Design the fixed pin that a foot lever swings on. The lever sweeps 32° by foot all day, in a bronze bush with an 8.0 mm bore, 20 mm long. The bush's lower face must run 5.6 mm above the top of the base plate. The base is 3 mm steel with an 8 mm hole on the axis and two 4.5 mm holes 9 mm either side, for M4 x 8 screws from below.

On top, a 12 mm washer under an M4 x 8 screw keeps the lever on, and must never clamp the bush. The lever's return spring pulls sideways with up to 18 N. A heavy foot at the lever's far end tries to tip the pin over with about 5 N·m. Cleaning water can drip on it.

Tipping decides this part. At the root of a pin 7.96 mm across, 5 N·m over 49.5 mm³ is about 100 MPa, which 303 stainless carries. It also turns well and doesn't rust under the bush. The diameter leaves 0.04 mm of play.

The flange does three jobs. It is 5.6 mm thick, so its top face is the bush's thrust face at the right height. That thickness also gives the two M4 screws 5 mm of thread. At 26 mm across, it spreads the tipping load over the plate: 5 N·m about its 13 mm edge pulls the screws with some 400 N together.

A 2.5 mm spigot centres the pin in the base without reaching through it. The top stands 0.1 mm above the bush, so the washer tightens on the pin and the lever stays free. The M4 hole ends 9 mm above the flange, so the root is solid.

CAD program (CadQuery, mm):

```python
"""Pivot pin."""

import cadquery as cq

PITCH = {2: 0.4, 3: 0.5, 4: 0.7, 5: 0.8}
RUN = 0.04  # play of a running fit, taken off the shaft
FOOT_H = BASE_T = 3
DECK = FOOT_H + BASE_T
PIVOT_D, PIVOT_FLANGE, PIVOT_FLANGE_T, PIVOT_PILOT, PIVOT_THREAD_L = 8, 26, 5.6, 2.5, 9
PIVOT_SCREWS = [(0, s * 9) for s in (-1, 1)]
BUSH_L = 20
BUSH_Z = DECK + PIVOT_FLANGE_T
PIVOT_TOP = BUSH_Z + BUSH_L + 0.1  # the washer is screwed down on the pin's end, clear of the bush


def turned(*points):
    """The half section of a turned piece about z, from (diameter, height) corners."""
    return cq.Workplane("XZ").polyline([(d / 2, z) for d, z in points]).close()


top, d = PIVOT_TOP - DECK, PIVOT_D - RUN
pin = (
    turned((0, -PIVOT_PILOT), (d - 1, -PIVOT_PILOT), (d, 0.5 - PIVOT_PILOT), (d, 0), (PIVOT_FLANGE, 0), (PIVOT_FLANGE, PIVOT_FLANGE_T),
           (d, PIVOT_FLANGE_T), (d, top - 0.3), (d - 0.6, top), (0, top))
    .revolve(360, (0, 0, 0), (0, 1, 0))
    .faces(">Z")
    .workplane(origin=(0, 0, top))
    .cboreHole(4 - PITCH[4], 4, PIVOT_THREAD_L, PIVOT_THREAD_L + 3 * PITCH[4])
)
screws = cq.Workplane("XY").pushPoints(PIVOT_SCREWS).circle(2).extrude(PIVOT_FLANGE_T)

result = pin.cut(screws)
```
